A half-round acoustic wall needs a lower rail that holds its curve and stops buzz. Radii are from the wall's axis, angles from mid-back, heights from the rail's underside.

- Wall: 16 mm thick, outer face at radius 192 mm, standing on the rail. Foam strips 1 mm thick on its inner face, at heights 3.2 to 8.2 mm, need 0.3 to 0.5 mm of squeeze.
- Lowered in from above, the wall's free edge is up to 17.7 mm thick with its foam.
- M3 screws from below: radius 184 mm at 0°, ±27.5° and ±55°; radius 183.8 mm at 8 mm from each end (±89°).
- A steel saddle under the middle: 19.6 mm wide inside, 1.5 mm inside bends, outer lip facing the rail at radius 193.2 mm.
- Radial M4 bolts at ±19.45°, height 4.3 mm, clamp wall, rail and saddle with 1.5 kN. A 6 mm tube surrounds each bolt inside radius 191 mm.
- Visible, indoors; 3,000 a year.

The rail is a constant section on a constant radius, so I bend 6063 aluminium channel round a former. It is drilled in a jig afterwards, because bending would distort the holes, and then anodised.

The wall thickness is 1.2 mm, which fills the space between the acoustic wall and the saddle's outer lip. The slot is 16.6 mm wide. Its 0.6 mm of play lies on the inner side, where the 1 mm foam is squeezed by 0.4 mm and presses the wall outward.

The outer lip is 8 mm high. The inner one is 9 mm, to cover the foam. Both have a lead-in 0.6 mm wide and 1 mm high, but these alone don't admit a free wall edge of 17.7 mm. The foam starts 2 mm above the wall's lower edge, so when it meets the inner lip at 9 mm, the wall is already down at 7 mm, where the outer lead-in ends. The room there is 16.6 + 0.6 = 17.2 mm, and the foam would catch by up to 0.5 mm. The edge must therefore be pinched to 17 mm, foam included, at each strip while the wall is lowered in. The floor's inside corners are square so that the wall seats, and the outside ones are rounded 1.6 mm to clear the saddle's bends.

The outer lip has 4.5 mm holes for the bolts and the inner lip 6.1 mm holes for the tubes. Seven 3.4 mm holes in the floor take the M3 screws.

The model, in CadQuery:

```python
"""Bottom rail."""

from math import degrees
import cadquery as cq

ARC = 178
WALL_R = 192
SKIN_T = 1
FELT_T = 3
AIR_GAP = 8
WALL_T = 2 * (SKIN_T + FELT_T) + AIR_GAP
MID_R = WALL_R - WALL_T / 2
M3_CLEAR = 3.4
M4_CLEAR = 4.5
RAIL_H, RAIL_T, RAIL_CORNER = 8, 1.2, 1.6
RAIL_INNER_H, RAIL_PLAY, LEAD_IN_W, LEAD_IN_H = 9, 0.6, 0.6, 1
RAIL_W, RAIL_R = WALL_T + RAIL_PLAY + 2 * RAIL_T, MID_R - RAIL_PLAY / 2
HOLE_PITCH = 5
STEP = degrees(HOLE_PITCH / (WALL_R - SKIN_T / 2))
SADDLE_T = 3
SADDLE_PLAY = 0.6
SADDLE_W = RAIL_W + SADDLE_PLAY + 2 * SADDLE_T
BOLT_ANGLES, BOLT_Z = (-13 * STEP, 13 * STEP), 4.3  # cross bolts, above the rail's underside
TUBE_CLOSE = 6.1
UPRIGHT_ANGLES = [k * 27.5 for k in range(-2, 3)]
STRIP_PLAY = 0.8  # as in the rails, all on the inner side
STRIP_R = MID_R - STRIP_PLAY / 2
TAB_HOLE = 8


def upright(angle, x=0, r=MID_R):
    """A point in the wall's air gap, x along the wall from the given angle."""
    place = cq.Location((0, 0, 0), (0, 0, 1), angle) * cq.Location((x, -r, 0))
    return place.toTuple()[0]


ENDS = [upright(-ARC / 2, TAB_HOLE, STRIP_R), upright(ARC / 2, -TAB_HOLE, STRIP_R)]
RAIL_SCREWS = [upright(a) for a in UPRIGHT_ANGLES] + ENDS


def rail_lip(side, height):
    """A lip's corners, from the rail's underside over the lead-in to the floor, which is square so that the skins seat."""
    outside, inside = RAIL_W / 2, RAIL_W / 2 - RAIL_T
    corners = [(outside, 0), (outside, height), (inside + LEAD_IN_W, height), (inside, height - LEAD_IN_H), (inside, RAIL_T)]
    return [(side * x, z) for x, z in corners]


def make_top_rail():
    corners = rail_lip(1, RAIL_H) + rail_lip(-1, RAIL_INNER_H)[::-1]
    section = (
        cq.Sketch()
        .polygon(corners + corners[:1])
        .vertices("<Y")
        .fillet(RAIL_CORNER)
        .reset()
    )
    rail = (
        cq.Workplane("XZ")
        .placeSketch(section.moved(cq.Location((RAIL_R, 0, 0))))
        .revolve(ARC, (0, 0, 0), (0, 1, 0))
        .rotate((0, 0, 0), (0, 0, 1), -90 - ARC / 2)
    )
    screws = (
        cq.Workplane("XY")
        .pushPoints(RAIL_SCREWS)
        .circle(M3_CLEAR / 2)
        .extrude(RAIL_H, both=True)
    )
    return rail.cut(screws)


inner_d = TUBE_CLOSE

bolt_plane = cq.Workplane("XZ", origin=(0, -MID_R, BOLT_Z))
bolt = (
    bolt_plane.circle(M4_CLEAR / 2)
    .extrude(SADDLE_W)
    .union(cq.Workplane("XZ", origin=(0, -MID_R, BOLT_Z)).circle(inner_d / 2).extrude(-SADDLE_W))
)

result = make_top_rail()
for a in BOLT_ANGLES:
    result = result.cut(bolt.rotate((0, 0, 0), (0, 0, 1), a))
```
